The blind end of a worm shaft in a small robot joint needs a carrier that closes the housing and supports the shaft's bearings.

Measured inward from the housing's outer face, along the shaft:
- The housing's bore is 14 mm for the first 6.75 mm, then 22 mm. The part goes in from the far side.
- A needle thrust bearing, 21 mm outside with a thick outer washer, must rest on the part at 15.25 mm.
- A sealed ball bearing, 8 x 16 x 5 mm, carries the shaft's side load just behind it and must take no thrust.
- The 8 mm shaft ends at 9.95 mm.

Thrust reaches 350 N. The shaft's end play must be adjustable at assembly. The housing is acetal, the outside is sprayed with water, and 10 are needed a year.

Acetal matches the housing, so both grow alike with warmth, and it can be skimmed easily at assembly. The part is turned from bar, then bored.

A collar of 21.92 mm goes into the 22 mm bore and rests on its step. The ball bearing, once pressed in, swells it by about 0.05 mm, to 21.97 mm, and it still slides. A collar of 21.98 mm would swell to 22.03 mm and jam.

It is turned 8.8 mm long for a room of 8.5 mm, with a neck of 6.45 mm, and skimming it on the step side sets the end play. Its 0.5 mm chamfer is then renewed. Skimming the inner face would bring the thrust washer down on the ball bearing. If the collar just filled its room, skimming could only add play and a loose shaft couldn't be set; the 0.3 mm of stock allows for both. The model below shows the collar before it is skimmed. A 14.06 mm neck presses into the outer bore, and since the part is solid there it also shuts out spray. On the step, inside the collar's chamfer, 350 N over 188 mm² is 1.9 MPa. Under the thrust washer it is 2.7 MPa, over 131 mm². Acetal bears both.

The ball bearing's pocket is 15.94 mm across, a 0.06 mm press fit, and 5.3 mm deep. The bearing is 5 mm wide, so it lies 0.3 mm below the face and the thrust washer bridges it without touching.

Behind it a 13 mm relief, 0.5 mm deep, leaves a ledge under the outer ring only. The inner ring and the shaft's end turn free.

The model, in FreeCAD:

```python
"""Plug bush 20. Z runs along the shaft, inward from the housing's outer face at z = 0."""

import FreeCAD as App
import Part
from FreeCAD import Vector

BEARING_W = 5
BEARING_PRESS = 0.06  # into acetal


class JointSize:
    """Sizes of a worm joint. This part uses radius (from the joint's middle to the housing's outer face), thrust, shoulder and radial."""

    def __init__(self, radius, thrust, shoulder, radial):
        self.radius = radius
        self.thrust = thrust
        self.shoulder = shoulder
        self.radial = radial


J20 = JointSize(radius=40, thrust=21, shoulder=19, radial=16)
RADIAL_DEEP, RADIAL_LEDGE, RADIAL_RELIEF = BEARING_W + 0.3, 1.5, 0.5  # the ball bearing's pocket in each bush
THRUST_T = 5.75
PLUG_D = 14
PLUG_COLLAR, PLUG_SKIM = 8.5, 0.3  # the collar's room, and the stock on its step side that is skimmed to fit


def spin(outer, inner):
    """Revolves a turned section about Z; outer and inner are (radius, z) from the lower end up."""
    points = [Vector(r, 0, z) for r, z in [*outer, *inner[::-1]]]
    face = Part.Face(Part.makePolygon(points + points[:1]))
    return face.revolve(Vector(0, 0, 0), Vector(0, 0, 1), 360)


def bar_section(d, low, high, edge=0.5):
    return [(d / 2 - edge, low), (d / 2, low + edge), (d / 2, high - edge), (d / 2 - edge, high)]


def bore_section(d, low, high, edge=0.5):
    return [(d / 2 + edge, low), (d / 2, low + edge), (d / 2, high - edge), (d / 2 + edge, high)]


def bush_from(j):
    return j.shoulder + THRUST_T


def radial_pocket(j):
    """From a bush's inner face: the ledge takes the ball bearing's outer ring alone, and its inner ring slides on the worm."""
    seat, relief = j.radial - BEARING_PRESS, j.radial / 2 - RADIAL_LEDGE
    return [*bore_section(seat, 0, RADIAL_DEEP, 0.3)[:2], (seat / 2, RADIAL_DEEP), (relief, RADIAL_DEEP), (relief, RADIAL_DEEP + RADIAL_RELIEF)]


def plug_section(j):
    """The collar lies behind the thrust bearing; skimming its step side sets the worm's end play."""
    length, collar = j.radius - bush_from(j), j.thrust + 0.92  # the pressed-in ball bearing swells it by 0.05
    neck, pocket = length - PLUG_COLLAR - PLUG_SKIM, [(r, length - z) for r, z in radial_pocket(j)[::-1]]
    outer = [*bar_section(PLUG_D + 0.06, 0, neck)[:2], (PLUG_D / 2 + 0.03, neck), *bar_section(collar, neck, length)[:2], (collar / 2, length)]
    return outer, [(0, 0), (0, pocket[0][1]), *pocket]


section = plug_section(J20)

result = spin(*section)
Part.show(result)
```
